- Four status lamps sit one above another in a switch's front; their LEDs lie in a line on the board behind. This part joins the two.
- Measured from the front face and the board's top, all on one vertical plane, in mm:
  - windows 3.2 round, at heights 9.7, 14.95, 20.2 and 25.45;
  - LEDs at 18, 23.25, 28.5 and 33.75 behind the front, less than 1.2 high;
  - holes of 1.8 in the 1.6 mm board, at 12.5 and 39 behind the front.
- A push-button switch stands below the lowest window: 7.3 high, reaching 9.7 back.
- The board's edge is 5.6 to one side of the plane.
- The front panel slides on from ahead, after fitting.
- Flame-retardant; air up to 60 °C; 20,000 a year.

LEDs and windows have the same 5.25 mm spacing, so four pipes can nest: the front LED feeds the lowest window and the rear one the highest. With 2.4 mm round pipes, 2.85 mm stays clear between neighbours all the way.

Everything lies in one plane, so the mould parts on that plane and the round sections release without added draft. Feet with parallel sides would not, as they reach 4 mm into each half. So their tops, fronts and backs have 1° of draft, which takes 0.07 mm off each face at the ends; the undersides stay flat, to stand on the board. The material is clear flame-retardant polycarbonate, gated at the rear post, away from the light.

- **Bends** have a 4.5 mm centre-line radius. Some light escapes there, and brightness is to be tested.
- **Tips** narrow to 1.4 mm, to enter the 3.2 mm windows as the panel slides on.
- **Front post** rises through the lower three pipes into the top one and holds their heights. A thin tie near the board joins the legs to the rear post.
- **Feet** 8 mm wide keep the flat part upright, and 1.6 mm pegs are heat-staked under the board.
- The lowest pipe passes 1.2 mm above the button switch.

The part in FreeCAD (millimetres):

```python
"""Status light pipe. Four round pipes in one plane, tied to two posts."""

import math

import FreeCAD as App
import Part
from FreeCAD import Vector

PCB = 1.6
STANDOFF = 5
DECK = STANDOFF + PCB  # top of the main board
STATUS_Z = [16.3 + 5.25 * i for i in range(4)]
STATUS_D = 2.4
STATUS_LEGS, STATUS_POSTS, STATUS_TIE_Z = [-18 - 5.25 * i for i in range(4)], (-12.5, -39), 3.2
STATUS_FOOT = (8, 2.4, 1.5)  # stands the pipes square on the board
FOOT_DRAFT = 0.07  # off each drafted face at the foot's ends: 1 degree over 4 mm
PIPE_FOOT = 1.2
PIPE_BEND = 4.5
NOSE_L, NOSE_IN = 1.5, 0.5  # the pipes' tips taper, to find their windows
PEG = 1.6
PEG_HEAD = (3, 0.7)


def staked_peg():
    shank = Part.makeCylinder(PEG / 2, PCB, Vector(0, 0, -PCB))
    head = Part.makeCylinder(PEG_HEAD[0] / 2, PEG_HEAD[1], Vector(0, 0, -PCB - PEG_HEAD[1]))
    return shank.fuse(head)


def drafted_foot():
    """Fullest on the mould's parting plane, x = 0; the underside is flat."""
    width, depth, height = STATUS_FOOT
    x, y, d = width / 2, depth / 2, FOOT_DRAFT
    plan = [(-x, d - y), (0, -y), (x, d - y), (x, y - d), (0, y), (-x, y - d)]
    front = [(-x, 0), (x, 0), (x, height - d), (0, height), (-x, height - d)]
    plan_wire = Part.makePolygon([Vector(px, py, 0) for px, py in plan + plan[:1]])
    front_wire = Part.makePolygon([Vector(px, depth, pz) for px, pz in front + front[:1]])
    return (
        Part.Face(plan_wire)
        .extrude(Vector(0, 0, 2 * height))
        .common(Part.Face(front_wire).extrude(Vector(0, -2 * depth, 0)))
    )


pipes = []
for y, z in zip(STATUS_LEGS, STATUS_Z):
    axis_z = z - DECK
    bend_start = Vector(0, y, axis_z - PIPE_BEND)
    bend_mid = Vector(
        0,
        y + PIPE_BEND * (1 - math.sqrt(0.5)),
        axis_z - PIPE_BEND * (1 - math.sqrt(0.5)),
    )
    bend_end = Vector(0, y + PIPE_BEND, axis_z)
    path = Part.Wire(
        [
            Part.LineSegment(Vector(0, y, PIPE_FOOT), bend_start).toShape(),
            Part.Arc(bend_start, bend_mid, bend_end).toShape(),
            Part.LineSegment(bend_end, Vector(0, -NOSE_L, axis_z)).toShape(),
        ]
    )
    profile = Part.Wire(Part.makeCircle(STATUS_D / 2, Vector(0, y, PIPE_FOOT)))
    leg = path.makePipeShell([profile], True, False)
    nose = Part.makeCone(
        STATUS_D / 2,
        STATUS_D / 2 - NOSE_IN,
        NOSE_L,
        Vector(0, -NOSE_L, axis_z),
        Vector(0, 1, 0),
    )
    pipes.append(leg.fuse(nose))
pipe = pipes[0].multiFuse(pipes[1:])

for y, top in zip(STATUS_POSTS, (STATUS_Z[-1] - DECK, STATUS_TIE_Z + 1.5)):
    post = Part.makeCylinder(2.1 / 2, top).fuse(drafted_foot()).fuse(staked_peg())
    pipe = pipe.fuse(post.translated(Vector(0, y, 0)))

tie = Part.makeCylinder(
    0.8,
    STATUS_POSTS[0] - STATUS_POSTS[1],
    Vector(0, STATUS_POSTS[0], STATUS_TIE_Z),
    Vector(0, -1, 0),
)
pipe = pipe.fuse(tie)

result = pipe.removeSplitter()
Part.show(result)
```
